A safety laser scanner of 0.55 kg hangs head down at the foot of a driverless vehicle, where debris and boots can strike it. We need the piece that holds it to the vehicle's wall and shields its head from below.

Datum: y = 0 on the wall's face, outwards negative, z from the ground, x = 0 on the scanner's axis.
- Wall: M5 nuts at x = ±34, z = 112. The wall ends at z = 130.
- Scanner: axis 40 in front of its flat back. Two M4 threads in the back at x = ±28, z = 152. The head is 56 across, z = 101 to 131, and scans at z = 113.
- A bumper plate moves below, its top at z = 91.

The aim must not depend on the body shell. Make 450 a year.

The guard is an angle of 3 mm stainless 304, laser-cut and folded once. It gets scraped, and bare stainless has no coating to lose.

The upright leaf is 84 wide and runs from z = 97 to 165. It lies on the wall and reaches past the wall's top to the scanner's threads. The M4 screws enter from behind and are countersunk, so no head catches on the wall's top edge when the unit slides down. The M5 holes at x = ±34 are 6 outside the head's edge, which lets a key pass beside it.

The lower leaf is the shield. It ends in a half circle of the head's own 28 mm radius, so it covers the head and adds no bulk. Its top is at z = 100: 1 under the head and 13 under the scan plane. Its underside stays 6 above the bumper.

Scanner and guard come off as one unit.

The model, in CadQuery:

```python
"""Low scanner guard. A bright angle that holds a safety scanner to the vehicle's wall and shields its head from below; y = 0 lies on the wall's face, z counts from the ground."""

import cadquery as cq

SHEET = 3
LOW_HEAD, LOW_HEAD_Z = (56, 30), 101  # heads of the safety scanners; they scan 113 above the ground
LOW_BASE = (80, 54)
LOW_SCANNER_HOLE = (28, 152)
LOW_GUARD = (84, 165)
LOW_GUARD_HOLE = (34, 112)
CLEAR = {3: 3.4, 4: 4.5, 5: 5.5, 6: 6.6, 8: 9, 10: 11}
SINK_D, SINK_HOLE = 9, 4.8  # for the head of ISO 10642 M4

SIDES = (1, -1)
FACING_REAR = cq.Plane(origin=(0, 0, 0), xDir=(-1, 0, 0), normal=(0, 1, 0))
LOW_BACK = LOW_BASE[0] / 2
LOW_SCANNER_HOLES, LOW_GUARD_HOLES = ([(s * x, z) for s in SIDES] for x, z in (LOW_SCANNER_HOLE, LOW_GUARD_HOLE))

(wide, top), bottom, axis, r = LOW_GUARD, LOW_HEAD_Z - 1 - SHEET, -SHEET - LOW_BACK, LOW_HEAD[0] / 2

# folded sheet, with an inside bend radius of SHEET
angle = (
    cq.Workplane("YZ")
    .moveTo(-4 * SHEET, bottom)
    .lineTo(-2 * SHEET, bottom)
    .tangentArcPoint((0, bottom + 2 * SHEET), relative=False)
    .lineTo(0, top)
    .lineTo(-SHEET, top)
    .lineTo(-SHEET, bottom + 2 * SHEET)
    .tangentArcPoint((-2 * SHEET, bottom + SHEET), relative=False)
    .lineTo(-4 * SHEET, bottom + SHEET)
    .close()
    .extrude(wide / 2, both=True)
)

# shield below the scanner's head
shield = (
    cq.Workplane("XY", origin=(0, 0, bottom))
    .moveTo(r, axis)
    .lineTo(wide / 2, -4 * SHEET)
    .lineTo(-wide / 2, -4 * SHEET)
    .lineTo(-r, axis)
    .threePointArc((0, axis - r), (r, axis))
    .close()
    .extrude(SHEET)
)

guard = (
    angle.union(shield)
    .copyWorkplane(cq.Workplane(FACING_REAR))
    .pushPoints(LOW_GUARD_HOLES)
    .hole(CLEAR[5], SHEET)
    .copyWorkplane(cq.Workplane(FACING_REAR))
    .pushPoints(LOW_SCANNER_HOLES)
    .cskHole(SINK_HOLE, SINK_D, 90, SHEET)
)

result = guard
```
